A control board has to sit clear of any water on the floor of an outdoor robot's chassis. With the middle of the board as datum, the floor has upright M5 studs at (±59, ±45) mm. The board measures 92 x 128 x 1.6 mm, the long side along y, and has holes for M3 screws at x = ±22 and y = -59, 0 and 59.

It slides in along x through a hatch whose sill is 15 mm above the floor, after its support is already in place, and is then screwed down from above, through a 60 mm gap between the two front motors. These lie along y over the studs, with their undersides 96 mm above the floor. The nuts on the studs must stay within reach of a socket with the board fitted. The board weighs little, but the robot jolts over kerbs at up to 3 g. Twenty are needed a year.

The board must end up above the 15 mm sill, or it can't slide in. A hat-shaped shelf does that in one piece of 1.5 mm 5052-H32, laser-cut and bent four times. Its top is 16 mm above the floor. Six clinched M3 standoffs, 8 mm long from the underside of the sheet, bring the board to 22.5 mm, so it passes over the sill with 7.5 mm to spare.

The raised part is 96 mm long, just more than the board's 92, and 136 mm wide against its 128. The two feet run out to 132 mm overall. That puts the stud nuts at x = ±59, about 8 mm clear of the board's edge. The motors bar the way from straight above, but a 25 mm socket on a small ratchet is only about 50 mm high. It goes in through the hatch, under the motors' 96 mm, and down on the nuts.

The foot holes are 6.6 mm on M5 studs, which takes up the spread of four bends. The standoff holes are 4.2 mm, as the clinched part needs.

CAD program (build123d, mm):

```python
"""Electronics tray."""

from build123d import *

SHEET = 1.5
CLEAR = {3: 3.4, 4: 4.5, 5: 5.5, 6: 6.6, 8: 9}  # clearance holes, ISO 273
STANDOFF_HOLE = 4.2
SHELF_L = 132
SHELF_TOP = 96
SHELF_W = 136
SHELF_H = 16
SHELF_STUDS = [(x, y) for x in (-59, 59) for y in (-45, 45)]
BOARD_HOLES = [(x, y) for x in (-22, 22) for y in (-59, 0, 59)]  # under the gap between the front motors


def corners_at(sketch, *points):
    return [sketch.vertices().sort_by_distance(Vector(point))[0] for point in points]


def bent_section(path, t):
    """The section of sheet t thick along a right-angled middle line, with an inside radius of t."""
    points = [Vector(point) for point in path]
    ways = [(b - a).normalized() for a, b in zip(points, points[1:])]
    normals = [Vector(-way.Y, way.X) * t / 2 for way in ways]
    shifts = [normals[0], *(a + b for a, b in zip(normals, normals[1:])), normals[-1]]
    with BuildSketch() as section:
        Polygon(*[p - s for p, s in zip(points, shifts)], *[p + s for p, s in zip(points, shifts)][::-1], align=None)
        for k in range(1, len(points) - 1):
            inward = shifts[k] * ways[k - 1].cross(ways[k]).Z
            fillet(corners_at(section, points[k] + inward), t)
            fillet(corners_at(section, points[k] - inward), 2 * t)
    return section.sketch


width = SHELF_W
height = SHELF_H
holes = BOARD_HOLES
d = STANDOFF_HOLE

step, low, high = (SHELF_TOP - SHEET) / 2, SHEET / 2, height - SHEET / 2
section = bent_section([(-SHELF_L / 2, low), (-step, low), (-step, high), (step, high), (step, low), (SHELF_L / 2, low)], SHEET)
with BuildPart() as tray:
    extrude(Plane.XZ * section, width / 2, both=True)
    with Locations(*SHELF_STUDS):
        Hole(CLEAR[6] / 2, SHEET)
    with Locations(*[(x, y, height) for x, y in holes]):
        Hole(d / 2, SHEET)

result = tray.part
```
